Hydraulic fittings stick out of the front of a milling head that works in trenches. A guard on each side must shield them and the hose ends from stones.

Measured from the head's upright axis and its front-to-back centre plane:

- The guard stands on a rolled steel cover with an outside radius of 213 mm, 250 mm high.
- Its inner face lies 150 mm from the centre plane, against a flat steel roof between the two guards.
- Fittings end 214 mm in front of the axis. The hose ends, 50 mm across, are centred 51 mm below the cover's middle.
- The mounting plate's edge, 265 mm in front of the axis, is the forward limit.
- The cover's screws, with their washers, begin 173 mm from the centre plane and need a key.
- A thin label, 60 x 115 mm, goes on the outer face.

It takes knocks but no cutting force. Mud and water are constant. 200 are needed a year.

A flat plate does this job, so I laser cut it from 15 mm S355 and weld it to the cover and the roof. Its outer face then lies 165 mm from the centre plane, 8 mm inside the washers of the cover's screws.

The plate reaches 262 mm forward: 48 mm past the fittings and still behind the mounting plate's edge. It is 220 mm high, which covers the hose ends and leaves 15 mm of the cover free above and below for the weld. The front corners have a 30 mm radius, so they snag less on the trench wall.

At the back, the plate meets the round cover where the cover's surface runs at 45 degrees. A 14 mm bevel at 45 degrees lets it lie on the cover within 1 mm, and a 1 mm land keeps the edge from burning away. One blank serves both sides when turned over.

The part in FreeCAD (millimetres):

```python
"""Guard cheek, lying on its outer face.

X runs forward from its rear edge, which is 137 mm in front of the head's axis. Y runs along its height, from the cover's middle.
Z runs inward, from the outer face at 165 mm from the centre plane to the inner face at 150 mm.
"""

from math import cos, radians

import FreeCAD as App
import Part
from FreeCAD import Vector

TUBE_D = 406
COVER_T = 10
GUARD_T, GUARD_W, GUARD_OUT, CHEEK_H, CHEEK_R, CHEEK_LAND = 15, 300, 262, 220, 30, 1
COVER_OUT = TUBE_D / 2 + COVER_T
CHEEK_BACK = COVER_OUT / cos(radians(45)) - GUARD_W / 2 - GUARD_T + CHEEK_LAND  # its bevel lies on the cover
CHEEK_L = GUARD_OUT - CHEEK_BACK

cheek = Part.makeBox(CHEEK_L, CHEEK_H, GUARD_T, Vector(0, -CHEEK_H / 2, 0))

# round the two front corners
corners = [
    e for e in cheek.Edges
    if abs(e.CenterOfMass.x - CHEEK_L) < 1e-3 and abs(e.CenterOfMass.z - GUARD_T / 2) < 1e-3
]
cheek = cheek.makeFillet(CHEEK_R, corners)

# bevel the rear edge of the inner face
rear = [
    e for e in cheek.Edges
    if abs(e.CenterOfMass.x) < 1e-3 and abs(e.CenterOfMass.z - GUARD_T) < 1e-3
]
cheek = cheek.makeChamfer(GUARD_T - CHEEK_LAND, rear)

result = cheek
Part.show(result)
```
